In a screw terminal, this bar carries 4.17 A from a clamped wire to a soldered winding lead. Measured out from the terminal's back and up from its seat, an M3 screw 15 mm out, tightened to 0.5 Nm, ends 4.3 mm up, and a sliding cage, 6 mm long, 3.7 mm wide and 5 mm high inside, goes on from the front and must leave 3.5 mm under the bar for wires that arrive up to 4.0 mm high and are pulled with 60 N. The housing is open below and has a seat 7.65 to 9.25 mm out, 5.1 mm wide at -4.6 mm and 5.0 mm at +0.2 mm, where it narrows to 3.5 mm, and a roof at 6.3 mm over the bar's front end, which the cover limits to 22 mm out; from -4.6 to -6.6 mm the cover's fork snaps in from the front on both sides of the bar, its prongs 2.8 mm apart and springing 0.5 mm inwards each; the 1.25 mm lead is soldered from the front, 15.5 mm out at -10 mm, in a space 5.7 mm wide, and nine bars a transformer make 180,000 a year.

The cage is 5 mm high inside and the wire needs 3.5 mm, which leaves 1.5 mm for the bar. I stamp and bend it from brass of that thickness and tin it for contact and soldering.

- **Tongue:** 3.2 mm wide, to pass through the cage. The screw presses on it with about 0.5 / (0.2 x 0.003) = 830 N, and the wire is pinched straight below.
- **Ramp:** the front end rises at 40° until its underside is 5 mm up, so a wire arriving at 4 mm slides under the bar. It is 3.4 mm high overall and still lets the cage on.
- **Wings:** pressed in from below. Their shoulders stop where the seat narrows, and barbs 5.4 mm wide bite into its 5.1 mm mouth.
- **Tail:** 1.5 x 1.5 mm, carrying 4.17 / 2.25 = 1.9 A/mm².
- **Lug:** 4.6 mm square, with a 1.4 mm slot open to the front, so the lead is laid in sideways and needs no threading.

The part in build123d (millimetres):

```python
"""Current bar."""

from math import cos, radians, sin, tan
from build123d import *

TERM_D = 27
TERM_H = 15
ENTRY_Z = -0.7
CLAMP_TRAVEL = 3.5
BAR_W, BAR_T, BAR_R, BAR_Y = 3.2, 1.5, 1.5, 7.7
RAMP_Y, RAMP_L, RAMP_ANGLE = 18.9, 3.5, 40
WING_W, WING_H, WING_Z, WING_BARB, TAIL_W = 5, 4.5, -4.3, 0.2, 1.5
LUG_Y, LUG_Z, LUG_W, LUG_R, LUG_SLOT = 15.5, -10, 4.6, 0.6, 1.4
BAR_Z = ENTRY_Z + CLAMP_TRAVEL
FROM_Y = (Align.CENTER, Align.MIN)


def round_at(sketch, radius, *corners):
    fillet([sketch.vertices().sort_by_distance((*corner, 0))[0] for corner in corners], radius)


top, face, barb, a = BAR_Z + BAR_T, BAR_Y + BAR_T, WING_W / 2 + WING_BARB, radians(RAMP_ANGLE)
tip = (RAMP_Y + RAMP_L * cos(a), BAR_Z + RAMP_L * sin(a))
outside = [(RAMP_Y, BAR_Z), (BAR_Y, top), (BAR_Y, LUG_Z)]
inside = [(RAMP_Y - BAR_T * tan(a / 2), top), (face, BAR_Z), (face, LUG_Z + BAR_T)]
with BuildPart() as bar:
    with BuildSketch(Plane.YZ) as section:
        Polygon(outside[0], tip, (tip[0] - BAR_T * sin(a), tip[1] + BAR_T * cos(a)), inside[0], outside[1], outside[2],
                (LUG_Y - LUG_SLOT, LUG_Z), (LUG_Y - LUG_SLOT, LUG_Z + BAR_T), inside[2], inside[1], align=None)
        round_at(section, BAR_R, *inside)
        round_at(section, BAR_R + BAR_T, *outside)
    extrude(amount=WING_W, both=True)
    with BuildSketch(Plane.XZ), Locations((0, WING_Z)):  # tongue, barbed wings and tail
        Rectangle(BAR_W, TERM_H, align=FROM_Y)
        Polygon((-barb, 0), (barb, 0), (WING_W / 2, WING_H), (-WING_W / 2, WING_H), align=None)
        Rectangle(TAIL_W, TERM_H)
    extrude(amount=-TERM_D, mode=Mode.INTERSECT)
    with BuildSketch(Plane((0, LUG_Y, LUG_Z))):  # forked solder lug, into which the lead is laid from the front
        RectangleRounded(LUG_W, LUG_W, LUG_R)
        with Locations((0, LUG_W / 2)):
            SlotCenterToCenter(LUG_W, LUG_SLOT, rotation=90, mode=Mode.SUBTRACT)
    extrude(amount=BAR_T)

result = bar.part
```
